- Job: head of a seedling picker. It carries two hinged needles and guides a rod that strips the plug off them.
- Datum: rod axis; heights from the centre of the supporting arm.
- Arm: meets the rear face from 18 to 33 mm left, with M4 threads 25.5 mm left, 5 mm up and down.
- Needles: pivot on the rear face on M4 shoulder screws, 22 mm left and right, 26 mm down.
- Cable bracket: on the front face, 20 mm ahead of the rear face, with two M4 screws 8 mm left and right, 12 mm down.
- Rod: 6 mm, sliding 33 mm. Its cross pin must land on the block's top at 15 mm up.
- Spring on the rod: 12 mm outside, 28 coils of 1.2 mm wire. It stands on a plate that moves from 100 to 67 mm down, and needs 80 mm of length at the start.
- Wet soil. 300 a year.

The screwed-on neighbours meet on two parallel faces, so a piece of 6061-T6 bar does the job: 61 mm wide, 20 mm thick and 50 mm high, sawn and drilled. Aluminium keeps the swinging head light and doesn't mind the wet.

The block reaches 35 mm down, which leaves 9 mm under the needle pivots. If the spring ended at that lower face, it would have only 32 mm at full stroke. Its 28 coils of 1.2 mm wire need 33.6 mm, so it would go solid. A 13 mm pocket, 15 mm deep, moves the seat up to 20 mm below the datum, and the spring works between 80 and 47 mm.

Above the pocket the rod runs in a reamed 6.1 mm hole, 35 mm long, which guides it well over its diameter. The top face at 15 mm stops the rod's cross pin.

The block extends further to the left, 33 mm against 28, to cover the arm.

The model, in CadQuery:

```python
"""Gripper block. About the pusher's rod; the needles hang on its rear face."""

import cadquery as cq

SIDES = (1, -1)
NEEDLE_HINGE = 22
NEEDLE_Z = -26
PUSHER_SEAT, PUSHER_POCKET = -20, 13  # the pusher's spring reaches up into a pocket of the block, which gives it room for a soft rate
GRIPPER_ARM = (-33, -18)
ARM_SCREWS = [(sum(GRIPPER_ARM) / 2, s * 5) for s in SIDES]
GRIPPER_SCREWS = [(s * 8, -12) for s in SIDES]

block = (
    cq.Workplane("XY", origin=(GRIPPER_ARM[0], -10, -35))
    .box(61, 20, 50, centered=False)
    .cut(cq.Workplane("XY").circle(6.1 / 2).extrude(40, both=True))
    .cut(cq.Workplane("XY", origin=(0, 0, PUSHER_SEAT)).circle(PUSHER_POCKET / 2).extrude(-40))
)
for d, places in ((4, [(s * NEEDLE_HINGE, NEEDLE_Z) for s in SIDES] + GRIPPER_SCREWS), (4.5, ARM_SCREWS)):
    block = block.cut(cq.Workplane("XZ").pushPoints(places).circle(d / 2).extrude(10, both=True))

result = block
```
